The coils of a small motor must not touch the sharp ends of the stator teeth. We need a piece for each end of each tooth, 48,000 a year. Radii are from the motor axis, heights from the stack's end face.
- The tooth is 5.6 mm wide, with its shoe inside radius 23.5 mm and the yoke outside 33 mm. Neighbouring teeth stand at 30°.
- The coil lies between radii 24 and 32.5 mm: 1.32 mm wire in layers of 6, 5 and 3 turns, the last one at the outer end.
- A paper liner covers the rest of the slot and needs an overlap.
- The rotor has a radius of 22 mm.
- At one end of the stack a circuit board rests on these pieces, 7 mm up.

The winding is class H, 180 °C, and is dipped in varnish.

Thin walls, 180 °C and 48,000 pieces a year point to injection-moulded PPS with 40% glass. The piece straddles the tooth end like a saddle, 1.5 mm thick, with R1.3 edges so that the wire does not bend over a sharp corner. Two skirts, 0.75 mm thick at the saddle, reach 3 mm into the slots and overlap the liner.

Two cheeks hold the coil in. At the inner end two layers stand 1.5 + 2 x 1.32 = 4.1 mm high, so that cheek is 5 mm. At the outer end three layers reach 5.5 mm, and the cheek is 7 mm, which also carries the board. The cheeks are 9.2 and 15 mm wide, because the teeth spread apart outward. The inner one ends at radius 22.85 mm, 0.85 mm clear of the rotor.

The mould parts at the tooth's end face, and the cheeks taper 0.6° from there. Straight skirts, 5.6 mm apart, would drag in the mould, and jam on a tooth that is stamped a little wide. So their inner faces stand 5.7 mm apart at the saddle, and each skirt tapers 0.6° on all sides toward its tip, where it is 0.69 mm thick.

The part in CadQuery (millimetres):

```python
"""Tooth insulator. Sits on the end of a tooth: x runs outward from the inner cheek's face."""

import cadquery as cq

TOOTH_W, TOOTH_PLAY = 5.6, 0.1
SKIRT_T, SKIRT_L, SADDLE_T = 0.75, 3, 1.5  # tooth insulator; the skirts are this thick at the saddle
SADDLE_R, CHEEK_T = 1.3, 1.15
INNER_CHEEK, OUTER_CHEEK = (9.2, 5), (15, 7)  # width and height
COIL_IN = 24
COIL_OUT = 32.5

span, wide = COIL_OUT - COIL_IN, TOOTH_W + TOOTH_PLAY + 2 * SKIRT_T
saddle = (
    cq.Workplane("YZ")
    .workplane(offset=-0.2)
    .center(0, SADDLE_T / 2)
    .rect(wide, SADDLE_T)
    .extrude(span + 0.3)
    .edges("|X and >Z")
    .fillet(SADDLE_R)
)
skirts = (  # the skirts taper toward their tips, to leave the mould
    cq.Workplane("XY")
    .workplane(invert=True)
    .pushPoints([((span + 0.3) / 2 - 0.2, side * (wide - SKIRT_T) / 2) for side in (-1, 1)])
    .rect(span + 0.3, SKIRT_T)
    .extrude(SKIRT_L, taper=0.6)
)
insulator = saddle.union(skirts)
for x, (width, height) in ((-CHEEK_T / 2, INNER_CHEEK), (span + CHEEK_T / 2, OUTER_CHEEK)):
    cheek = cq.Workplane("XY").center(x, 0).rect(CHEEK_T, width).extrude(height, taper=0.6)
    insulator = insulator.union(cheek)

result = insulator
```
